A belt drive runs in the open front of a horizontal beam, and solder splashes must stay out of it. Design the front cover, 400 a year.

Datum: the mid-height of the beam's front opening, which lies 2 mm below that of the beam itself, the middle of the beam's length, and the plane of the two columns' front faces. The columns stand 630 mm apart inside and are each 28 mm wide. They have M3 threads at 337 mm either side of the middle, 15 mm above and below the opening's mid-height.

The carriage travels between the columns and wraps round the cover with one wall above it and one below, 76 mm apart. Screw heads on the carriage pass 4 mm behind the columns' front plane and 7 mm ahead of it. The cover carries only itself and is wiped with a cloth, say 10 N at mid-span. It is in plain view.

The carriage runs past the whole length between the columns, so the cover can be held at its ends only and needs one constant section. That is an extrusion, 6063-T6, sawn to 682 mm and anodised because it is seen.

It is 73 mm high, which leaves 1.5 mm to the carriage's wall above and below. In depth it takes 6 mm from the column faces forward, which leaves 1 mm to the screw heads in front and 4 mm to those behind.

A flat 2 mm strip would bend too easily over such a span. Two ribs, 6 mm wide and 4 mm deep, run along the back, and the long edges curve backward. That gives about 500 mm⁴. A 10 N wipe then bends it 10 x 674³ / (48 x 70,000 x 500) = 1.8 mm, inside the 4 mm behind.

The ribs lie at ±15 mm, in line with the threads, so they are also the feet on the columns. Four clearance holes through them are the only machining.

CAD program (CadQuery, mm):

```python
"""Beam cover. x points down, y to the right and z to the front; the columns' front faces lie at z = 30."""

import cadquery as cq

CLEARANCE = {2.9: 3.4, 3: 3.4, 4: 4.5, 4.2: 4.6, 5: 5.5, 6: 6.6, 8: 9}
COLUMN_FRONT = 398
BEAM_WEB_Y = 428
X_COVER_HALF, X_COVER_W, X_COVER_FLAT, X_COVER_T = 341, 36.5, 20, 6
X_COVER_Z = BEAM_WEB_Y - COLUMN_FRONT
X_COVER_SCREWS = (15, 337)  # M3 button heads, from the middle in x and y

w, flat, t, z = X_COVER_W, X_COVER_FLAT, X_COVER_T, X_COVER_Z
rib, screw_y = X_COVER_SCREWS

# Right half of the section in x and z, with the radius of each corner
half = [
    (rib - 3, z + t - 2, 0.5),
    (rib - 3, z, 0),
    (rib + 3, z, 0),
    (rib + 3, z + t - 2, 0.5),
    (flat + 6, z + t - 2, 20),
    (w - 2, z + 1, 0.5),
    (w - 2, z, 0),
    (w, z, 0),
    (w, z + 2.4, 1),
    (flat + 6.3, z + t, 22),
]
section = [(x, h) for x, h, _ in half] + [(-x, h) for x, h, _ in reversed(half)]

part = (
    cq.Workplane("XZ", origin=(0, X_COVER_HALF, 0))
    .polyline(section)
    .close()
    .extrude(2 * X_COVER_HALF)
)

for x, h, r in half:
    if r:
        part = (
            part.edges("|Y")
            .filter(lambda e: abs(abs(e.Center().x) - x) < 0.01 and abs(e.Center().z - h) < 0.01)
            .fillet(r)
        )

holes = (
    cq.Workplane("XY", origin=(0, 0, z + t))
    .rarray(2 * rib, 2 * screw_y, 2, 2)
    .circle(CLEARANCE[3] / 2)
    .extrude(-10)
)

result = part.cut(holes)
```
